Sheet for the stator of a three-phase stepper motor. The stack is 146 mm long, is also the motor's outer wall, and holds 20 N·m.

Requirements, from the axis, angles from +x:
- Rotor: Ø68.06 mm with 50 teeth, tips 1.5 mm wide; finished air gap 0.12 mm a side.
- Twelve coils, 30° apart from 0°, 41 turns of 1.03 mm wire each. Every third coil belongs to the same phase, with equal polarity.
- Flux alternates at up to 833 Hz.
- Outline within the 110 mm square flange. M8 mounting bolts, on the diagonals at radius 65.25 mm, need room for their heads and a key.
- Four M6 tie screws pass at radius 55 mm, at 60° and every 90°.
- A 3 mm pin at (51, −20.5) and a thread-cutting M4 earth screw at radius 53.6 mm, 211.5°.
- 1.46 million sheets a year.

At well over a million sheets a year this is work for a progressive die. The strip is M400-50A, 0.5 mm thick and insulated, because solid iron would heat up at 833 Hz.

Poles 30° apart are 4 1/6 rotor pitches apart. Giving them three and four teeth in turn adds half a pitch, so every third pole meets the rotor alike, as the winding asks. The groups of four have a pitch of 6.9°, the groups of three 7.2°.

Poles are 8 mm wide, so each side of the yoke needs 4 mm. It has 7.2 mm behind a pole and 5.2 mm at the cut corners, whose walls stand 10.6 mm from the mounting bolts. The tie screws' 6.6 mm holes lie behind pole middles, where the flux parts.

The teeth are stamped 0.1 mm long and honed in the stack to 68.3 H6. Eight shallow grooves take the welds that join the sheets.

CAD program (CadQuery, mm):

```python
"""Stator lamination. Electrical steel M400-50A, insulated on both faces. Twelve poles with 42 teeth"""

import cadquery as cq
from math import cos, radians, sin, tan

FRAME = 110
RELIEF = 35.5
RELIEF_R = 9
LOBE_R = 5
TIE_R = 55
TIE_ANGLE = 60
TIE_HOLE = 6.6
PIN_AT = (51, -20.5)
PIN_D = 3
SHEET = 0.5  # over its insulating coat; the stack is made up to its length within half a sheet
BORE = 68.3
POLES, POLE_W = 12, 8
POLE_TEETH = ((4, 6.9), (3, 7.2))  # teeth and their pitch in degrees, on alternate poles
TOOTH_TIP, TOOTH_ROOT, STATOR_TOOTH_H = 1.5, 2.1, 1.6
SHOE_AT, SHOE_W, SHOE_LIP, YOKE_AT = 37.4, 14.8, 1, 47.8
SLOT_CORNER, SLOT_BACK_R = 0.8, 22
WELD_AT, WELD_W, WELD_DEPTH = 16, 3, 0.7
EARTH_R, EARTH_ANGLE, EARTH_HOLE = 53.6, 211.5, 3.4  # for a thread-cutting M4 screw
SLOT_PITCH = 360 / POLES


def polar(r, angle):
    return r * cos(radians(angle)), r * sin(radians(angle))


def turned(point, angle):
    """A point (x, y, ...) turned about the axis."""
    c, s = polar(1, angle)
    return point[0] * c - point[1] * s, point[0] * s + point[1] * c, *point[2:]


def lean(depth, angle):
    return depth * tan(radians(angle))


def outline(corners):
    """A closed wire from corners (x, y) or (x, y, radius), ready to extrude."""
    points = [cq.Vector(c[0], c[1], 0) for c in corners]
    face = cq.Face.makeFromWires(cq.Wire.makePolygon(points, close=True))
    for radius in sorted({c[2] for c in corners if len(c) > 2}):
        spots = [p for p, c in zip(points, corners) if c[2:] == (radius,)]
        face = face.fillet2D(radius, [v for v in face.Vertices() if any((v.Center() - s).Length < 1e-6 for s in spots)])
    return cq.Workplane("XY").add(face.outerWire()).toPending()


def body_corners():
    """The square frame with its four corners relieved, and the stack's weld grooves."""
    a, side = FRAME / 2, []
    for y in (-WELD_AT, WELD_AT):
        side += [(a, y - WELD_W / 2), (a - WELD_DEPTH, y - WELD_W / 2 + WELD_DEPTH), (a - WELD_DEPTH, y + WELD_W / 2 - WELD_DEPTH), (a, y + WELD_W / 2)]
    side += [(a, RELIEF, LOBE_R), (RELIEF, RELIEF, RELIEF_R), (RELIEF, a, LOBE_R)]
    return [turned(c, 90 * k) for k in range(4) for c in side]


TIES = [polar(TIE_R, TIE_ANGLE + 90 * k) for k in range(4)]
EARTH = polar(EARTH_R, EARTH_ANGLE)


def slot_corners():
    """The wall of the slot between the poles at 0 and 30 degrees, from shoe tip to shoe tip."""
    half = [(SHOE_AT, SHOE_W / 2), (SHOE_AT, POLE_W / 2, SLOT_CORNER), (YOKE_AT, POLE_W / 2, SLOT_CORNER)]
    back = (YOKE_AT, lean(YOKE_AT, SLOT_PITCH / 2), SLOT_BACK_R)
    return [*half, back, *[turned((c[0], -c[1], *c[2:]), SLOT_PITCH) for c in half[::-1]]]


def pole_face(pole, radius):
    """The toothed face of one pole, from shoe tip to shoe tip, with its teeth ending at that radius."""
    count, pitch = POLE_TEETH[pole % 2]
    root = BORE / 2 + STATOR_TOOTH_H
    tooth = [(root, -TOOTH_ROOT / 2), (radius, -TOOTH_TIP / 2), (radius, TOOTH_TIP / 2), (root, TOOTH_ROOT / 2)]
    teeth = [turned(c, (k - (count - 1) / 2) * pitch) for k in range(count) for c in tooth]
    if count == 4:
        teeth = teeth[1:-1]
    return [turned(c, SLOT_PITCH * pole) for c in [(SHOE_AT - SHOE_LIP, -SHOE_W / 2), *teeth, (SHOE_AT - SHOE_LIP, SHOE_W / 2)]]


HONING = 0.1  # stock a side on the stamped teeth; the hole of BORE takes it off again, so the solid is the sheet as honed

window = [c for k in range(POLES) for c in [*pole_face(k, BORE / 2 - HONING), *[turned(s, SLOT_PITCH * k) for s in slot_corners()]]]

result = (
    outline(body_corners())
    .extrude(SHEET)
    .cut(outline(window).extrude(SHEET))
    .cut(cq.Workplane("XY").circle(BORE / 2).extrude(SHEET))
    .cut(cq.Workplane("XY").pushPoints(TIES).circle(TIE_HOLE / 2).extrude(SHEET))
    .cut(cq.Workplane("XY").pushPoints([PIN_AT]).circle(PIN_D / 2).extrude(SHEET))
    .cut(cq.Workplane("XY").pushPoints([EARTH]).circle(EARTH_HOLE / 2).extrude(SHEET))
)
```
